Ninety-six pistons hang by their heads in a plate. A soft pad lies on the heads, and this part closes the plate and squeezes the pad. 120 a year. Datum: centre of the plate, joint face z = 0, up positive.

- Pad: 104 x 68 mm, stands 0.3 mm proud of the joint; pushes back with 770 N. Squeeze must be even.
- Piston plate: M3 threads at x = -36, 0, 36, y = ±38; 4 mm dowels at (±58, 0), which stand 6 mm above the joint.
- Four pillars, 10 mm diameter, at (±27, ±18), lower ends at z = 7.5, pulled down by M4 screws from above. They need 0.25 mm sideways freedom until tightened.
- Four fixed 8 mm posts at (±57.5, ±34.5) pass without touching.
- The end of a 10 mm screw comes down to z = 7.6 at the centre.
- Everything slides inside a 130 x 84 mm casing.
- Drive force: 600 N.

An even squeeze is the point: if the lid bows, the middle pistons come loose. At 10 mm thick, in 6061, it bends about 0.006 mm between screw rows 76 mm apart under 770 N, against 0.3 mm of squeeze. It is milled on both sides and anodised.

The outline is 128 x 82 mm, 1 mm clear of the casing all round. Six M3 screws stand outside the pad. Post holes are 8.8 mm, so the posts never guide this plate.

Pillar seats are 10.5 mm wide and 2.5 mm deep. That gives the 0.25 mm freedom each way, so the piston plate can settle before the M4 screws are tightened; 7.5 mm of thread depth remains below.

A 14 mm pocket, 5 mm deep, leaves 2.6 mm under the drive screw's end. One dowel enters a round hole, the other a slot that takes up pitch error.

The model, in OpenSCAD:

```openscad
// Piston retainer.

$fn = 96;
EPS = 0.01;

function grid(xs, ys) = [for (x = xs, y = ys) [x, y]];
function both(size) = [-size, size];
function row(count, pitch) = [for (k = [0 : count - 1]) (k - (count - 1) / 2) * pitch];

SCREW_CLEAR = 3.4;
DOWEL_D = 4;
DOWEL_IN = 6;
DOWEL_SLOT = [7, DOWEL_D + 0.02];  // for the second dowel of a pair
LEAD_IN = 0.5;
SEAL_PLATE_W = 82;
PISTON_PLATE_L = 128;
PLATE_R = 3;
RETAINER_T = 10;
RETAINER_SCREWS = grid(row(3, 36), both(38));
RETAINER_DOWELS = grid(both(58), [0]);
SCREW_ROOM = [14, 5];  // the ball screw's end dips into the retainer
POSTS = grid(both(57.5), both(34.5));
POST_D = 8;
PILLARS = grid(both(27), both(18));
PILLAR_D = 10;
PILLAR_IN = 2.5;
PILLAR_FLOAT = 0.5;  // in the retainer: the pistons centre their plate on the seals before the pillars are tightened

// Stepped holes, each step a [diameter, depth], down from z = 0; lead chamfers the mouth.
module holes(points, steps, lead = 0) {
    mouth = steps[0][0] / 2 + lead;
    profile = [
        [0, EPS], [mouth, EPS], [mouth, 0],
        for (i = [0 : len(steps) - 1]) each [
            if (i > 0 || lead > 0) [steps[i][0] / 2, i > 0 ? -steps[i - 1][1] : -lead],
            [steps[i][0] / 2, -steps[i][1]]
        ],
        [0, -steps[len(steps) - 1][1]]
    ];
    for (p = points)
        translate(p)
            rotate_extrude()
                polygon(profile);
}

// Seats and pilots, with a lead-in.
module bored(points, steps) {
    holes(points, steps, lead = LEAD_IN);
}

// A hole for the first dowel; for the second, a slot that points at it.
module dowel_pair(points) {
    bored([points[0]], [[DOWEL_D, DOWEL_IN + 1], [DOWEL_D - 0.2, DOWEL_IN + 2]]);
    along = points[1] - points[0];
    translate(points[1])
        rotate(atan2(along[1], along[0]))
            translate([0, 0, -DOWEL_IN - 0.5])
                linear_extrude(DOWEL_IN + 0.5 + EPS)
                    hull()
                        for (x = both((DOWEL_SLOT[0] - DOWEL_SLOT[1]) / 2))
                            translate([x, 0])
                                circle(d = DOWEL_SLOT[1]);
}

// A plate that passes the four posts.
module slide_plate(thick) {
    difference() {
        linear_extrude(thick)
            offset(r = PLATE_R)
                square([PISTON_PLATE_L - 2 * PLATE_R, SEAL_PLATE_W - 2 * PLATE_R], center = true);
        translate([0, 0, thick])
            holes(POSTS, [[POST_D + 0.8, thick + EPS]]);
    }
}

difference() {
    slide_plate(RETAINER_T);
    translate([0, 0, RETAINER_T]) {
        holes(RETAINER_SCREWS, [[SCREW_CLEAR, RETAINER_T + EPS]]);
        bored(PILLARS, [[PILLAR_D + PILLAR_FLOAT, PILLAR_IN], [4, RETAINER_T + EPS]]);
        holes([[0, 0]], [SCREW_ROOM]);
    }
    mirror([0, 0, 1])
        dowel_pair(RETAINER_DOWELS);
}
```
